Slurry rises through this part from a pump's cast diffuser to the outlet, around a motor whose mount is 110 mm across. From the diffuser's shoulder, the casting's spigot is 157.9 mm in diameter up to 12 mm, with four M6 threads at 7 mm, then 154.9 mm up to 26, with an O-ring at 20. At 150 mm the outlet is welded on: 166 mm outside, with a 153.9 mm spigot reaching 4 mm down and three hose ports that must face the motor's. Pressure reaches 2.2 bar with the hose shut, and the hose drags sideways with 500 N, 308 mm above the shoulder. The part must come off for motor service; 40 a year.

Pressure and drag hardly stress a tube this wide: 2.2 bar gives about 3 MPa in a 6 mm wall. Fits and threads set the sizes. Hollow bar of 304 is turned to 166 mm outside, flush with the outlet, and 154 mm inside.

The lower end is bored in two steps. The first, 158 mm, passes over the part of the spigot that has the screws and still leaves 4 mm of wall. A cone then leads to 155 mm, where the O-ring seals. The ring slides past the screw holes in the wider step and isn't cut by them.

Four radial M6 screws hold the column, so once the hoses are off, the motor is reached by taking out four screws and lifting. Their holes are drilled after the outlet is welded on, in a jig that locates on the outlet's ports, so the ports face the right way. Three M6 vent holes sit at 79 mm, and a low bead runs round the outside at 88 mm.

The model, in CadQuery:

```python
"""Column. z runs up, and the diffuser's shoulder is at z = 372."""

import math
import cadquery as cq

CLEAR = {3: 3.4, 6: 6.6, 8: 9, 10: 11, 12: 13.5, 16: 17.5}  # ISO 273 medium
LEAD = 0.5
PUMP_D = 166
COLUMN_Z, BEAD_Z, COLUMN_BORE, COLUMN_SEAT_D, COLUMN_SCREW_Z, DIFFUSER_TOP = (372, 522), 460, 154, 158, 379, 398
VENT_Z, VENT_ANGLES = 451, (20, 140, 260)
RING_SEAT_D, RING_SEAT_Z = 155, (384, 388)  # the column's O-ring seals on a smaller step, and so passes the screw holes untouched


def sin(degrees):
    return math.sin(math.radians(degrees))


def cos(degrees):
    return math.cos(math.radians(degrees))


def radial(diameter, z, angle):
    """A workplane on the round face, with its normal pointing outward."""
    origin = (diameter / 2 * cos(angle), diameter / 2 * sin(angle), z)
    return cq.Workplane(cq.Plane(origin, (0, 0, 1), (cos(angle), sin(angle), 0)))


def half_section(*points):
    """Half the section of a round piece, from (diameter, z)."""
    return cq.Workplane("XZ").polyline([(d / 2, z) for d, z in points]).close()


COLUMN_SCREW_ANGLES = (20, 110, 200, 290)

low, high = COLUMN_Z
column = half_section(
    (COLUMN_SEAT_D, low + 1),
    (COLUMN_SEAT_D + 2, low),
    (PUMP_D - 2 * LEAD, low),
    (PUMP_D, low + LEAD),
    (PUMP_D, BEAD_Z - 3),
    (PUMP_D + 3, BEAD_Z - 1),
    (PUMP_D + 3, BEAD_Z + 1),
    (PUMP_D, BEAD_Z + 3),
    (PUMP_D, high - 1),
    (PUMP_D - 2, high),
    (COLUMN_BORE + 2 * LEAD, high),
    (COLUMN_BORE, high - LEAD),
    (COLUMN_BORE, DIFFUSER_TOP + 1),
    (RING_SEAT_D, DIFFUSER_TOP + 1),
    (RING_SEAT_D, RING_SEAT_Z[1]),
    (COLUMN_SEAT_D, RING_SEAT_Z[0]),
).revolve(360, (0, 0, 0), (0, 1, 0))

for angle in COLUMN_SCREW_ANGLES:
    column = column.cut(radial(PUMP_D, COLUMN_SCREW_Z, angle).circle(CLEAR[6] / 2).extrude(-8))
for angle in VENT_ANGLES:
    column = column.cut(radial(PUMP_D, VENT_Z, angle).circle(6 / 2).extrude(-8))

result = column
```
